A quadcopter's folding arm must click and stay at two positions, 128° apart. This part supplies the click from inside the fixed half of the hinge. Datum: the hinge axis, with u outward along the open arm, v toward the folding side, z from the housing floor.

- The arm's root is a drum of 6.4 mm radius. Its two notches, 0.5 mm deep, come in turn to 234° and fit a nose of 0.8 mm radius.
- Wanted at the hinge: 0.07 to 0.14 N m in either position.
- The housing offers a 3.5 mm peg at u -23.5, v -5, and a rib with a round end, 1.1 mm wide, whose tip is at u -14.5, v -2.5.
- Room: side wall at v -7.5 by the hinge and -8.9 by the peg; a 6 mm post at u -23, v 3; wires above z 5.
- Two hinges of each craft are mirror images; one part should serve both.
- 400,000 a year.

I make a leaf spring that needs no fastener. Its 3.4 mm eye presses on the 3.5 mm peg, its knee bends over the rib, and its nose rides the drum. I drew it for acetal, which springs back from a short push, slides well on other plastics and moulds cheaply in these numbers. Under a standing load it does less well, as the torque shows.

The nose is moulded 0.5 mm deeper than the notch lets it lie, so it is always pressed home. Between notches it gives way by 1.0 mm. To spread the bending, the leaf tapers from 3.0 mm thick at the knee to 1.4 mm near the nose and 1.8 mm at the eye. I estimate 1.2% strain at the worst moment and half that at rest. The torque, about 0.09 to 0.12 N m on a new leaf, is still to be tested.

In acetal it will not last. Kept bent, acetal loses about half its force in some 1000 hours; the open arm is then held by about 0.05 N m, 0.02 short of the least wanted. Before the mould is made, the leaf must change to unfilled PEEK, which relaxes far less, and to about 3.0 mm high, because PEEK is about 1.4 times as stiff. It also slides less well than acetal: if friction on the drum rises by 0.1, the folded arm's 0.12 N m becomes about 0.15, over the 0.14 allowed, and the leaf must be 2.6 mm high instead. Leaves cut from PEEK plate must settle the height first. The torque test should include leaves that have lain bent for 1000 hours.

As drawn it is 4.1 mm high, under the wires, and the same outline runs right through. Turned over, it fits the mirrored hinge.

The model, in OpenSCAD:

```openscad
// Detent. A leaf of even stress: its eye sits on a peg, its knee on a rib, and its nose in the arm's cam. It is turned over for the other hand. Here z = 0 is at the leaf's mid-height, half its height above the housing floor.

$fn = 96;

eps = 0.01;
RIB = 1.0;
CAM_R = 6.4;
// the nose lies at the first angle and gives way along the second
LEAF_ANGLE = 234;
LEAF_NOSE = 0.8;
LEAF_PRELOAD = 0.5;
LEAF_SWING = 254;
NOTCH_DEPTH = 0.5;  // of the open notch
// radii along the leaf, and its height
LEAF_TIP = 0.7;
LEAF_KNEE = [-14.5, -0.9, 1.5];  // x, y, radius
LEAF_TAIL = 0.9;
LEAF_H = 4.1;
LEAF_PEG = [-23.5, -5];
PEG = 3.4;

function polar(radius, degrees, centre = [0, 0]) =
    [centre[0] + radius * cos(degrees), centre[1] + radius * sin(degrees)];

// The centre of the detent's nose as moulded, deeper than the open notch lets it lie.
leaf_nose = polar(-LEAF_PRELOAD, LEAF_SWING, polar(CAM_R - NOTCH_DEPTH + LEAF_NOSE, LEAF_ANGLE));

nose = [leaf_nose[0], leaf_nose[1], LEAF_NOSE];
tip_centre = polar(1, LEAF_ANGLE, leaf_nose);
tip = [tip_centre[0], tip_centre[1], LEAF_TIP];
tail = [LEAF_PEG[0], LEAF_PEG[1], LEAF_TAIL];

// The outline that a belt takes round circles [x, y, radius].
module belt(circles) {
    hull()
        for (c = circles)
            translate([c[0], c[1]])
                circle(c[2]);
}

// Rounds the inner corners of an outline.
module fillet(radius) {
    offset(r = -radius)
        offset(delta = radius)
            children();
}

module leaf() {
    fillet(0.3) {
        belt([nose, tip]);
        fillet(0.6) {
            belt([tip, LEAF_KNEE]);
            belt([LEAF_KNEE, tail]);
            translate(LEAF_PEG)
                circle(PEG / 2 + RIB);
        }
    }
}

module detent() {
    difference() {
        linear_extrude(LEAF_H, center = true)
            leaf();
        translate(LEAF_PEG)
            cylinder(h = LEAF_H + 2 * eps, r = PEG / 2, center = true);
    }
}

detent();
```
